A trolley with a mast runs 1,400 mm along two legs. One drive shaft turns a pinion under a rack in each leg. Please design the rack.

The pinion has 20 teeth, module 5, 20° pressure angle and 35 mm width; the backlash is cut on it. Datum: the underside of the steel track above the rack, and the pinion's axis at the start of travel. That axis is 95 mm below the track. The leg's 8 mm web stands upright beside the rack, with 11 mm holes 18 mm below the track, at 85, 405, 725, 1,045 and 1,365 mm along. Screws come through from its far side. The trolley runs 80 mm from the web.

Both racks together see 10 kN at the peak, but let one take it all. Dust, no oil bath. 24 a year.

At 95 mm below the track, a pinion of 50 mm pitch radius puts the pitch line 45 mm down. With 5 mm of tooth below it, the rack is 50 mm high. Its back then bears on the track, which takes the 3.6 kN that pushes the teeth apart.

It is 40 mm wide, so the 35 mm pinion stays on it. With all 10 kN on one tooth, the bending is about 10,000 / (35 × 5 × 0.485) = 118 MPa, which plain C45 carries without hardening.

There are 96 tooth pitches on 1,508 mm. This leaves 55 mm of rack before the first pinion position and 53 after the last, so the teeth are fully in mesh at both ends.

Five M10 threads run through the width, 18 mm below the back, with 16 mm of steel left to the tooth roots. At about 28 kN each, the screws hold some 17 kN by friction. The rack is sawn from bar, and the teeth are milled straight across.

CAD program (CadQuery, mm):

```python
"""Rack. Along x, its back at z = 0 and its teeth toward -z. x = 0 is its end, 55 mm before the pinion's axis at the start of travel."""

from math import pi, radians, tan
import cadquery as cq

MODULE = 5
RACK_H = 50
RACK_W = 40
RACK_TEETH = 96
RACK_L = round(RACK_TEETH * pi * MODULE)
RACK_SCREWS, RACK_SCREW_DROP = (140, 460, 780, 1100, 1420), 18


pitch, slant = pi * MODULE, tan(radians(20))
mouth = pitch / 4 + MODULE * slant
root = pitch / 4 - 1.25 * MODULE * slant
root_z = -RACK_H + 2.25 * MODULE

outline = [(0, 0), (0, -RACK_H)]
for k in range(RACK_TEETH):
    u = (k + 0.5) * pitch
    outline += [(u - mouth, -RACK_H), (u - root, root_z), (u + root, root_z), (u + mouth, -RACK_H)]
outline += [(RACK_L, -RACK_H), (RACK_L, 0)]

result = (
    cq.Workplane("XZ")
    .polyline(outline)
    .close()
    .pushPoints([(u, -RACK_SCREW_DROP) for u in RACK_SCREWS])
    .circle(10 / 2)
    .extrude(RACK_W / 2, both=True)
)
```
